A mower's cutting deck hangs on trailing links, and this is one link, left and right sides together. Datum is the pivot axis, with y from the middle plane.

At the pivot, a 6 mm pin runs right across between bracket cheeks at y = ±48.2 (±48.5 at the upper of the two links). Standard flanged bushes go on it: 8 mm outside, flange 12 x 1 mm. The deck's 6 mm pin lies parallel, 100 mm behind. There the deck's own bush flanges end at y = ±38.75 and a clip sits at 47.2, so the link has to fit between. A motor bell 72 mm across stands between the two sides, centred 50 mm behind the pivot.

The link swings 16 degrees each way and must stop the deck from rolling. If the deck hits a root with full drive, each side sees 400 N along its length. Clippings and water get everywhere. We build 40,000 a year.

Two separate arms would let the deck roll, so both are moulded in one piece with a tube along the pivot. The tube is 13.4 mm across and 94 mm long, which leaves at least 1.2 mm at each end: 1 mm for the bush's flange and 0.2 mm of play. The space behind it stays open for the motor bell.

Each arm is a cross in section, 12.4 mm high and 7.2 mm wide, with webs of about 3.2 mm. It has some 52 mm² of area, so 400 N makes about 8 MPa, which is low for wet PA6-GF30. A cross has no hollow to fill with clippings, and both mould halves draw off it freely.

The tube's ends have 8 mm seats, 5 mm deep, for the bushes. At the other end, 8 mm wide eyes fit between the deck's bushes and the clip, with 6.1 mm holes and a chamfer to start the pin. A slide on each side carries the core pins for both holes, so no drilling is needed.

The part in build123d (millimetres):

```python
"""Deck arm. A left and a right arm of cross section, on one tube that keeps the deck from rolling. The pivot is the y axis."""

from math import radians, tan
from build123d import *

SIDES = (-1, 1)  # left, right
ARM_L = 100
ARM_W = 8
ARM_Y = 39
PIN_D = 6
PIN_HOLE = PIN_D + 0.1
ARM_EYE, ARM_WEB, BUSH = 13.4, 3.2, (8, 5)  # the bushes' seats: diameter and depth


def slope(angle):
    return tan(radians(angle))


def turned(*points):
    """A profile of (radius, z) turned about Z."""
    return Solid.revolve(Face(Wire.make_polygon([(r, 0, z) for r, z in points])), 360, Axis.Z)


def rod(d, z0, z1, at=(0, 0)):
    return Solid.make_cylinder(d / 2, abs(z1 - z0), Plane((*at[:2], min(z0, z1))))


def arm_holes(s):
    """One side's holes: a bush's seat with half of the tube's bore, and the eye for the deck's pin."""
    (d, deep), end, r = BUSH, ARM_Y + ARM_W, PIN_HOLE / 2
    bore = turned((0, 0), (d / 2 - 0.6, 0), (d / 2 - 0.15, end - deep), (d / 2, end - deep), (d / 2, end - 0.4), (d / 2 + 0.4, end), (d / 2 + 0.4, end + 1), (0, end + 1))
    eye = turned((0, ARM_Y - 1), (r, ARM_Y - 1), (r, end - 0.6), (r + 0.6, end), (r + 0.6, end + 1), (0, end + 1))
    return [Rot(-90 * s, 0, 0) * bore, Pos(ARM_L, 0) * Rot(-90 * s, 0, 0) * eye]


r, middle, end = ARM_EYE / 2, ARM_Y + ARM_W / 2, ARM_Y + ARM_W
with BuildPart() as arm:
    for s in SIDES:
        for wide, high in ((ARM_WEB + 0.2, ARM_EYE - 1), (ARM_W - 0.8, ARM_WEB)):
            section = [(0, -wide / 2), (high / 2, high * slope(1.5) / 2 - wide / 2), (high / 2, wide / 2 - high * slope(1.5) / 2), (0, wide / 2)]
            with BuildSketch(Plane((0, s * middle, 0), x_dir=(0, 0, -1), z_dir=(1, 0, 0))):
                Polygon(*section, *((-u, v) for u, v in section[2:0:-1]), align=None)
            extrude(amount=ARM_L)
        add(Pos(ARM_L, 0) * Rot(-90 * s, 0, 0) * turned((0, ARM_Y - 0.15), (r, ARM_Y + 0.2), (r, end), (0, end)))
    add(Plane.XZ * rod(ARM_EYE, -end, end))
    add([hole for s in SIDES for hole in arm_holes(s)], mode=Mode.SUBTRACT)

result = arm.part
```
